This tube guides 40 mm balls between two wheels and carries the wheels' motors. Datum: the tilt axis; x forward along the tube, z up.

- It turns ±90° in two bushes of 50.5 mm bore, at x = 6 to 14 and 38 to 46.
- A fixed M5 screw from above at x = 19, its tip 22.5 mm from the axis, limits the roll.
- A sprung 45° cone from below at x = 27 needs 3 mm holes every 45°.
- Two motor plates clamp it from x = 63 to 88, each with a 5 mm peg from the side at x = 72.
- Wheels, 86 mm across and 18 wide, turn at x = 116, z = ±61.5.
- A leaf spring sits 24.5 mm above the axis, with an M2.5 screw at x = 56. It dips into the ball's way from x = 61 to 81.
- The muzzle is at x = 155.

Somebody may lean on the muzzle with 50 N. 6,000 a year.

One piece must be ball guide, journal and motor mount, so it should be round, stiff and smooth. I turn it from 6061-T6 tube, mill the openings and anodise it for the bushes.

The outside is 50 mm, for the bushes, and the bore 44 mm, so a ball runs with 4 mm to spare. The tube is 148 mm long, from x = 7.

Windows above and below, from x = 90 to 147, let the wheels in. Between them a strip 16 mm high stays on each side, which keeps the ball from escaping sideways. With 50 N down on the muzzle the upright strips see 50 x 65/256 = 13 MPa; with the barrel rolled 90° they bend across their 3 mm, at about 30 MPa. The windows' corners have 13 mm radii.

The roll stop runs in a slot 5.4 mm wide over half the circumference, whose ends meet the screw at ±90°. Five detent holes lie round the lower half, from side to side. A small flat seats the leaf, and a notch ahead of it opens into the bore.

The model, in CadQuery:

```python
"""Barrel."""

import cadquery as cq

BORE = 44
TUBE = 50  # the outside: tube 50 x 3
PEG_D = 5
BARREL_X = (7, 155)
STOP_X = 19
STOP_SLOT = 5.4
STOP_END = (-2.55, 2.6)
DETENT_X = 27
DETENT_HOLE = 3
DETENT_STEP = 45
SHELL_PEG_X = 72
WINDOW_X, WINDOW_LAND, WINDOW_R = (90, 147), 8, 13
LEAF_REAR, LEAF_X, LEAF_FLAT, LEAF_SCREW, LEAF_NOTCH = 51.3, 56, 24.5, 2.5, (61, 77, 20)  # the notch: from, to, height


def slot(x0, x1, floor, radius):
    """A cutter across the barrel, open at the top, with its floor's corners rounded."""
    return (
        cq.Workplane("XY", origin=(x0, 0, floor))
        .box(x1 - x0, 2 * TUBE, TUBE / 2 + 8 - floor, centered=(False, True, False))
        .edges("|Y and <Z")
        .fillet(radius)
    )


def barrel_cuts():
    """What the mill takes across the barrel, in x and z: wheel windows, the roll stop's slot, the leaf's flat and notch."""
    (n0, n1, floor), top = LEAF_NOTCH, TUBE / 2 + 8
    window = slot(*WINDOW_X, WINDOW_LAND, WINDOW_R)
    half, end, r = STOP_SLOT / 2, *STOP_END
    stop = slot(STOP_X - half, STOP_X + half, end, r)
    leaf = (
        cq.Workplane("XZ")
        .polyline([(LEAF_REAR, top), (LEAF_REAR, LEAF_FLAT), (n0, LEAF_FLAT), (n0, floor), (n1, floor), (n1, top)])
        .close()
        .extrude(TUBE, both=True)
    )
    return [window, window.mirror("XY"), stop, leaf]


def detent_angles():
    """The detent's holes, as turns about the barrel from straight down."""
    return range(-90, 91, DETENT_STEP)


r, bore, (rear, front) = TUBE / 2, BORE / 2, BARREL_X
barrel = (
    cq.Workplane("XY")
    .polyline([
        (rear, bore + 1), (rear, r - 0.6), (rear + 0.6, r), (front - 0.6, r),
        (front, r - 0.6), (front, bore + 1), (front - 1, bore), (rear + 1, bore),
    ])
    .close()
    .revolve(360, (0, 0), (1, 0))
)
for cut in barrel_cuts():
    barrel = barrel.cut(cut)

detent = cq.Workplane("XY").center(DETENT_X, 0).circle(DETENT_HOLE / 2).extrude(-TUBE)
for angle in detent_angles():
    barrel = barrel.cut(detent.rotate((0, 0, 0), (1, 0, 0), angle))

barrel = barrel.cut(cq.Workplane("XZ").center(SHELL_PEG_X, 0).circle(PEG_D / 2).extrude(TUBE, both=True))
barrel = barrel.cut(cq.Workplane("XY").center(LEAF_X, 0).circle(LEAF_SCREW / 2).extrude(TUBE))

result = barrel
```
